In a cryopump the coldest surfaces must be screened from a room-temperature vessel with a 301 mm bore. The screen hangs from a flat copper face, 108 mm across and at about 65 K, with six M4 holes on a 98 mm circle, the first at 30 degrees. The vessel's open inlet lies 217 mm below that face. On its way up the screen passes over a 64 mm cold part, and it must stay at least 5 mm from the vessel's wall. Up to 28 W of radiation enters through the inlet. No part of the screen may exceed 120 K, since water has to freeze on it. Near its mouth it carries 0.5 kg of baffles. It works in high vacuum, in any position, and 400 are needed a year.

The screen is a copper can, 280 mm across and 206 mm deep inside, open towards the inlet. It leaves 10.5 mm to the vessel all round and reaches to within 10 mm of the inlet plane, so little gas or radiation gets past outside it.

Wall thickness follows from heat flow. If all 28 W entered at the mouth, 1.2 mm of copper at about 500 W/m K would rise 11 K along the side and 8 K across the floor. The mouth then stays near 84 K, well below 120.

A can of this size, 400 times a year, suits spinning in two stages. The 12 mm inside corner radius lets the soft sheet flow round the former.

The 68 mm hole in the floor clears the 64 mm part by 2 mm all round, and six 4.5 mm holes take the screws. Bright nickel outside reflects the vessel's radiation. Black nickel inside absorbs what comes through the inlet before it reaches the colder parts.

The model, in OpenSCAD:

```openscad
// Shield, drawn mouth up, with the inside of its floor at z = 0.
// In the pump it hangs mouth down, the outside of the floor towards the copper face.

$fn = 96;

CLEAR_4 = 4.5;
STATION_1_PCD = 98;
SHIELD_D = 280;
SHIELD_T = 1.2;
SHIELD_L = 206;
SHIELD_R = 12;
PASS_D = 68;

eps = 0.01;

// Half section of a round body from z up to end, its bottom edge rounded by r.
module rounded_half(d, z, end, r) {
    hull() {
        translate([0, z]) square([d / 2 - r, end - z]);
        translate([0, z + r]) square([d / 2, end - z - r]);
        translate([d / 2 - r, z + r]) circle(r, $fn = 96);
    }
}

module bore(z, d, end) {
    translate([0, 0, z - eps]) cylinder(d = d, h = end - z + 2 * eps);
}

module holes(pcd, n, start = 0) {
    for (k = [0 : n - 1])
        rotate([0, 0, start + 360 * k / n])
            translate([pcd / 2, 0, 0])
                children();
}

difference() {
    rotate_extrude($fn = 360)
        difference() {
            rounded_half(SHIELD_D, -SHIELD_T, SHIELD_L, SHIELD_R + SHIELD_T);
            translate([-eps, 0])
                square([2 * eps, SHIELD_L + eps]);
            rounded_half(SHIELD_D - 2 * SHIELD_T, 0, SHIELD_L + eps, SHIELD_R);
        }
    bore(-SHIELD_T, PASS_D, 0);
    holes(STATION_1_PCD, 6, 30) bore(-SHIELD_T, CLEAR_4, 0);
}
```
